This sheet, stacked 22 high for each of two magnet rows, forms the core of a ten-pole servo motor rotor that gives 19.1 N m at peak and turns at up to 5000 rpm. The shaft seat is 26.04 mm across, with one keyway 4 mm wide and 1.8 deep. Ten magnets a row, 12.8 mm wide and 40.5 long with flat backs, are glued on with their backs 22 mm from the axis. The rear row must stand 3 degrees round from the front one. The magnets' field hardly changes in this core. 880,000 a year.

A steady field makes little eddy loss, so thin electrical steel would be wasted here. I stamp DC01 at 1.9 mm; 22 sheets make 41.8 mm, a little more than a magnet's length. The strip may run 0.1 mm thin or thick, which puts 22 sheets anywhere from 39.6 to 44 mm, so each row is stacked to length, 40.7 to 42.7 mm, with a sheet more or less where it needs one.

A tab in the bore, 3.9 mm wide and 1.5 high, keys every sheet to the shaft. Peak torque is about 1.5 kN there, shared by 44 tabs at some 20 MPa. The 26 mm bore is also a press fit of 0.04 mm.

The outline is ten flats with pips 0.7 mm high between them, which place the magnets while the glue sets. The ring of flats is turned 1.5 degrees against the tab. Turned over, the same sheet has them 1.5 degrees the other way, so one die gives both rows and the 3 degrees between them. It cuts bore and outline in one stroke.

The part in build123d (millimetres):

```python
"""Rotor lamination."""

from math import atan2, cos, degrees, hypot, radians, sin
from build123d import *

CORE_SEAT_D = 26
POLES = 10
ROTOR_SHEET_T = 1.9
MAGNET_SEAT = 22
MAGNET_W = 12.8
SKEW = 3
PIP_H = 0.7
CORE_KEY_W = 4
CORE_KEY_H = 1.5
CORE_KEY_PLAY = 0.1


def polar(radius, angle):
    return radius * cos(radians(angle)), radius * sin(radians(angle))


def rotated(point, angle):
    return polar(hypot(*point), degrees(atan2(point[1], point[0])) + angle)


def outline(points, plane=Plane.XY):
    """A polygon through (u, v) or (u, v, corner radius)."""
    with BuildSketch(plane) as sketch:
        Polygon(*[p[:2] for p in points], align=None)
        for radius in sorted({p[2] for p in points if len(p) > 2}):
            corners = sketch.vertices()
            fillet([min(corners, key=lambda v: hypot(v.X - p[0], v.Y - p[1])) for p in points if p[2:] == (radius,)], radius)
    return sketch.sketch


def pole_turn(magnet):
    """The angle of each magnet, the front row first."""
    return 360 / POLES * magnet + SKEW * (magnet // POLES - 0.5)


def rotor_outline():
    """Ten flat seats, with a pip between each two that locates the magnets. They lie half the skew off the key, and the rear row is turned over."""
    edge = MAGNET_W / 2 + 0.05
    seat = [(MAGNET_SEAT + PIP_H, -edge), (MAGNET_SEAT, -edge), (MAGNET_SEAT, edge), (MAGNET_SEAT + PIP_H, edge)]
    return [rotated(p, pole_turn(k)) for k in range(POLES) for p in seat]


def rotor_bore():
    with BuildSketch() as bore:
        Circle(CORE_SEAT_D / 2)
        with Locations((0, -CORE_SEAT_D / 2)):
            RectangleRounded(CORE_KEY_W - CORE_KEY_PLAY, 2 * CORE_KEY_H, 0.5, mode=Mode.SUBTRACT)
    return bore.sketch


with BuildPart() as lamination:
    with BuildSketch():
        add(outline(rotor_outline()))
        add(rotor_bore(), mode=Mode.SUBTRACT)
    extrude(amount=ROTOR_SHEET_T)

result = lamination.part
```
